If a softener's salt cabinet overfills, this fitting leads the brine through the rear wall and down into a hose.

It pushes into a rubber ring in the wall. From the wall's outer face, z outward, the ring runs from z −6 to z 2, with a bore of 15.6 mm and an outer flange 25 mm across. The ring must be gripped at both ends, so that a tug on the hose doesn't pull the fitting out. The hose has a 9.5 mm bore and hangs straight down. The house wall may be as near as z 60.

The fill never exceeds 1.1 L/min, and the brine may rise 100 mm above the fitting before it does harm. There is no other pressure. Yearly need: 60,000, in salty damp at 4 to 49 °C.

With hardly any load and constant salt, PP is enough, moulded in one piece. The mould parts through both legs, and a core pin in each leg forms the bores, which meet at the corner.

The spigot is 16 mm across, so the ring is stretched by 0.4. A ridge of 16.6 holds behind the ring and a shoulder of 22 in front of it. The nose tapers to 13, which starts it by hand.

The outlet leg turns down with its axis 11 mm from the wall, so the fitting ends at z 16.6. Its three barbs have crests of 11.2 mm, which stretch the hose by 18%, and the leg is long enough for 18 mm of hose.

The narrowest bore is about 6.3 mm, or 31 mm². At 1.1 L/min the brine runs at 0.6 m/s, which takes about 50 mm of head with the losses at the entry, the sharp corner and the walls, still inside the 100 allowed.

The model, in CadQuery:

```python
"""Overflow elbow."""

import cadquery as cq

DRAFT = 0.6


def turned(*profile):
    """A body of revolution about z, from points of radius and height."""
    return cq.Workplane("XZ").polyline(profile).close().revolve(360, (0, 0, 0), (0, 1, 0))


def along_y(x=0, z=0):
    return cq.Location((x, 0, z), (-90, 0, 0))


def barb(z0, z1, d):
    """Outline of a spigot with three barbs, their crests 1.2 mm wider than d and their roots 0.6 narrower."""
    step = (z1 - z0) / 3
    return [p for i in range(3) for p in ((d / 2 + 0.6, z0 + i * step + 0.1), (d / 2 - 0.3, z0 + (i + 1) * step))]


def elbow_bores():
    riser_bore = cq.Workplane("XY", origin=(0, 0, -14)).circle(9 / 2).extrude(27, taper=DRAFT)
    spigot_bore = cq.Workplane("XZ", origin=(0, 34, 11)).circle(7 / 2).extrude(34, taper=DRAFT)
    return riser_bore.add(spigot_bore)


riser = turned((0, -14), (6.5, -14), (8.3, -7), (8, -6.5), (8, 2), (11, 2.2), (11, 4.3), (6.5, 4.6), (6.5, 15), (0, 16))
spigot = turned((0, 0), (5, 0), (5, 16), *barb(16, 34, 10), (0, 34))

elbow = riser.union(cq.Workplane(obj=spigot.val().moved(along_y(0, 11)))).cut(elbow_bores())

result = elbow
```
